Fresh air has to reach the closed fuel-tank bay of a drone, near its top, so that vapour can leave through a drain below. The path crosses the compartment just ahead of the engine's firewall, and nothing from there may enter the bay. Each duct starts at the bay's rear wall, a 6 mm plywood frame from 228 to 222 mm behind the main spar. It runs straight aft, 195 out from the middle and 20 below the chord plane, and must end in the open, behind the trailing edge at about 457. At least 250 mm² of open area is wanted in each. Two ducts per aircraft make 120 a year.

A straight run between two walls needs nothing more than a piece of tube. I choose aluminium rather than plastic hose: the duct passes close to the engine, and if it softened or burned through, the tank bay would be open to that compartment.

The tube is 22 mm outside with a 1 mm wall, so the bore is 20 and the open area 314 mm². It is 246 long. The front end finishes flush with the inner face of the bay's wall, where it is glued over the full 6 mm; the rear end stands about 10 mm behind the trailing edge, so the air is taken from outside.

Both ends are sawn square, with no holes or bends, and one piece serves either side.

CAD program (build123d, mm):

```python
"""Vent pipe. It lets air into the top of the tank bay; petrol and its vapour sink, and leave by the tray's drain, on the ground as in flight.
It is drawn about its own axis: z = 0 lies at the main spar, and z points forward."""

from build123d import *

PLY = 6
REAR_FRAME_Y = -225
VENT_D = 22
VENT_WALL = 1
VENT_Y = (-468, REAR_FRAME_Y + PLY / 2)
CUT = Mode.SUBTRACT
d = VENT_D
wall = VENT_WALL
span = VENT_Y
lead_in = 0

with BuildPart() as piece:
    with BuildSketch(Plane.XY.offset(span[0])):
        Circle(d / 2)
        Circle(d / 2 - wall, mode=CUT)
    extrude(amount=span[1] - span[0])
    if lead_in:
        chamfer(piece.edges().filter_by(GeomType.CIRCLE).group_by(SortBy.RADIUS)[-1], lead_in)

result = piece.part
```
